- Turning face of a pneumatic rotary table, carrying the user's tooling; 10,000 a year, indoors, oil mist.
- Datum: its seat on a steel flange, z up; angles from x.
- Flange: six M6 threads evenly round a 22 mm circle, first at -15 degrees; 3 mm pin at radius 14.3, 15 degrees, 4 mm proud.
- Bearing: 35 mm bore, top at z 2.5; inner ring 41 mm outside, to be held down.
- Fixed ring: 77 mm outside, 41 mm bore, top at z 8; four index lines on its outside, every 90 degrees from 0.
- Tool face at z 20.5: 35 H9 recess; eight M8 on a 55 mm circle from 0 degrees; 5 mm dowel from radius 26.5 at -22.5 degrees.
- An 8 mm tube passes through the axis.
- Loads, singly: 451 N down, 296 N up, 314 N sideways, 9.7 N m tilt.
- The angle must be readable from the side.

Nearly every face is round about one axis, so the table is turned from 6061-T6 bar, which keeps the swinging mass low. Drilling, tapping and engraving follow, then anodising.

The rim is 75 mm across and 12 mm thick, which leaves 0.5 mm over the fixed ring. Threaded right through, the M8 holes would let a tool's screw that reaches over 12.5 mm below the face jam on that ring. So they are drilled through at 6.8 mm, but tapped from above with only 8 mm of full thread, one diameter, which is ample for these loads. The tap ends 9.9 mm down, and the 2.1 mm of plain hole below it stops an M8 screw short of the ring. A tool's screws may reach at most 8 mm below the face: a longer one binds where the thread ends and leaves the tool loose. A 40 mm hub passes through the ring's 41 mm bore. Its shoulder at z 2.5 closes on the bearing's inner ring, and a 34.96 mm pilot below centres the table in the bearing.

The screw heads have to lie below the tool's spigot. The recess is 5 mm deep, and a 33 mm well goes on to 12 mm, with 8.5 mm of floor under the heads. They leave 12 mm clear round a 10 mm hole for the tube.

The dowel hole is a slot, so it sets the angle while the recess does the centring. Scale lines run round the rim, with a long one at each M8 hole.

CAD program (FreeCAD, mm):

```python
"""Table."""

import math
import FreeCAD as App
import Part
from FreeCAD import Vector

TOOL_THREAD, TOOL_PITCH, TOOL_DRILL = 8, 1.25, 6.8
TOOL_THREAD_DEPTH = 8  # full thread: the plain hole below stops a long screw short of the fixed ring
TOOL_TAP_DEPTH = TOOL_THREAD_DEPTH + 1.5 * TOOL_PITCH  # with a bottoming tap's lead
SLOT_W, SLOT_PLAY, SLOT_DEPTH = 5, 2, 5.5  # oblong holes for 5 mm dowels
EDGE = 0.3
LEAD = 0.5
DRILL_POINT = 140
TOP_BEARING, TOP_BEARING_Z = (35, 55, 10, 41), 38  # 6907, which locates the table both ways
BEARING_TOP_Z = TOP_BEARING_Z + TOP_BEARING[2]
FLANGE_Z = 45.5
DOWEL_D = 3
DOWEL_R = 14.3
DOWEL_ANGLE = 15
DOWEL_FREE = DOWEL_D + 0.03
DOWEL_DRILL, REAM_ROOM, TABLE_DOWEL_DEPTH = 2.8, 0.8, 4.6
TABLE_D, TABLE_T, TABLE_TOP_Z, TABLE_CHAMFER = 75, 12, 66, 1  # 75 h9 rim
TABLE_H = TABLE_TOP_Z - FLANGE_Z
RECESS_D, RECESS_DEPTH, WELL_D, WELL_DEPTH = 35, 5, 33, 12  # 35 H9 centring recess
HOLLOW_D = 10
HUB_D, PILOT_H, PILOT_PLAY = 40, BEARING_TOP_Z - FLANGE_Z, 0.04
TOOL_HOLES, TOOL_HOLE_R = 8, 27.5
TABLE_SLOT_R, TABLE_SLOT_ANGLE = 26.5, -22.5
TABLE_SCREWS = 6
TABLE_SCREW_R = 11
TABLE_SCREW_ANGLE = -15
TABLE_HOLE_D = 6.4
TICK_ANGLES = (2, 4, 6, 8, 10, 15, 20, 25, 30, 35, 37, 39, 41, 43)  # after the long tick at each tapped hole
TICK_SHORT, TICK_LONG, SCALE_EDGE = 3.3, 4.6, 0.2
TICK_TOOL_D, TICK_DEPTH = 0.794, 0.18  # the ticks are as wide as the smallest cutter leaves them
ORIGIN, X_AXIS, Z_AXIS = Vector(0, 0, 0), Vector(1, 0, 0), Vector(0, 0, 1)


def tan(degrees):
    return math.tan(math.radians(degrees))


def polar(r, degrees):
    return r * math.cos(math.radians(degrees)), r * math.sin(math.radians(degrees))


TABLE_SCREW_PLACES = [polar(TABLE_SCREW_R, TABLE_SCREW_ANGLE + k * 360 / TABLE_SCREWS) for k in range(TABLE_SCREWS)]
TOOL_HOLE_PLACES = [polar(TOOL_HOLE_R, k * 360 / TOOL_HOLES) for k in range(TOOL_HOLES)]
DOWEL_AT = polar(DOWEL_R, DOWEL_ANGLE)


def turned(profile):
    """The solid that a list of (radius, z) sweeps about z."""
    points = [Vector(x, 0, z) for x, z in profile]
    face = Part.Face(Part.makePolygon(points + points[:1]))
    return Part.makeSolid(face.revolve(ORIGIN, Z_AXIS, 360))


def blind_hole(d, depth, drill, drill_depth, mouth, flat=False):
    """A hole down from z = 0: countersunk to mouth, d wide to depth, and drilled on to a point or a flat floor."""
    sink, point = (mouth - d) / 2, 0 if flat else drill / 2 / tan(DRILL_POINT / 2)
    step = [(d / 2, -depth), (drill / 2, -depth)] if d > drill else []
    return turned([(0, 0), (mouth / 2, 0), (d / 2, -sink), *step, (drill / 2, -drill_depth), (0, -drill_depth - point)])


def dowel_hole(d, depth):
    return blind_hole(d, depth, DOWEL_DRILL, depth + REAM_ROOM, DOWEL_D + 2 * EDGE)


def pin_slot(r, angle):
    """An oblong dowel hole down from the top face that starts at radius r and runs outward."""
    end, half = r + SLOT_PLAY, SLOT_W / 2
    a, b = Vector(r, -half, TABLE_H), Vector(end, -half, TABLE_H)
    c, d = Vector(end, half, TABLE_H), Vector(r, half, TABLE_H)
    outline = Part.Wire([
        Part.LineSegment(a, b).toShape(),
        Part.Arc(b, Vector(end + half, 0, TABLE_H), c).toShape(),
        Part.LineSegment(c, d).toShape(),
        Part.Arc(d, Vector(r - half, 0, TABLE_H), a).toShape(),
    ])
    slot = Part.Face(outline).extrude(Vector(0, 0, -SLOT_DEPTH))
    slot.rotate(ORIGIN, Z_AXIS, angle)
    return slot


def table_hub():
    """(radius, z) from the hub's end to the rim: the pilot enters the bearing and seats on the flange, and the shoulder shuts the inner ring in."""
    pilot, under = (TOP_BEARING[0] - PILOT_PLAY) / 2, TABLE_H - TABLE_T
    return [(pilot - LEAD, 0), (pilot, LEAD), (pilot, PILOT_H), (HUB_D / 2, PILOT_H), (HUB_D / 2, under), (TABLE_D / 2 - SCALE_EDGE, under), (TABLE_D / 2, under + SCALE_EDGE)]


def table_recess():
    """(radius, z) from the top face down to the screws' floor."""
    step, floor = TABLE_H - RECESS_DEPTH, TABLE_H - WELL_DEPTH
    return [(RECESS_D / 2 + TABLE_CHAMFER, TABLE_H), (RECESS_D / 2, TABLE_H - TABLE_CHAMFER), (RECESS_D / 2, step), (WELL_D / 2 + EDGE, step), (WELL_D / 2, step - EDGE), (WELL_D / 2, floor)]


r, bore, under, floor = TABLE_D / 2, HOLLOW_D / 2, TABLE_H - TABLE_T, TABLE_H - WELL_DEPTH
blank = turned(table_hub() + [(r, TABLE_H - TABLE_CHAMFER), (r - TABLE_CHAMFER, TABLE_H)] + table_recess() + [(bore + LEAD, floor), (bore, floor - LEAD), (bore, LEAD), (bore + LEAD, 0)])
tick_r = r + TICK_TOOL_D / 2 - TICK_DEPTH
pin_hole = dowel_hole(DOWEL_FREE, TABLE_DOWEL_DEPTH)
tool_hole = blind_hole(TOOL_THREAD, TOOL_TAP_DEPTH, TOOL_DRILL, TABLE_T, TOOL_THREAD + 2 * LEAD, flat=True)  # drilled through the rim, tapped part of the way

holes = [tool_hole.translated(Vector(x, y, TABLE_H)) for x, y in TOOL_HOLE_PLACES]
holes += [Part.makeCylinder(TABLE_HOLE_D / 2, TABLE_H + 2, Vector(x, y, -1)) for x, y in TABLE_SCREW_PLACES]
holes.append(pin_slot(TABLE_SLOT_R, TABLE_SLOT_ANGLE))
pin_hole.rotate(ORIGIN, X_AXIS, 180)
pin_hole.translate(Vector(*DOWEL_AT, 0))
holes.append(pin_hole)
table = blank.cut(holes)

ticks = []
for angles, length in (((0,), TICK_LONG), (TICK_ANGLES, TICK_SHORT)):
    for k in range(TOOL_HOLES):
        for a in angles:
            tick = Part.makeCylinder(TICK_TOOL_D / 2, length, Vector(tick_r, 0, under))
            tick.rotate(ORIGIN, Z_AXIS, a + k * 360 / TOOL_HOLES)
            ticks.append(tick)

result = table.cut(ticks).removeSplitter()
Part.show(result)
```
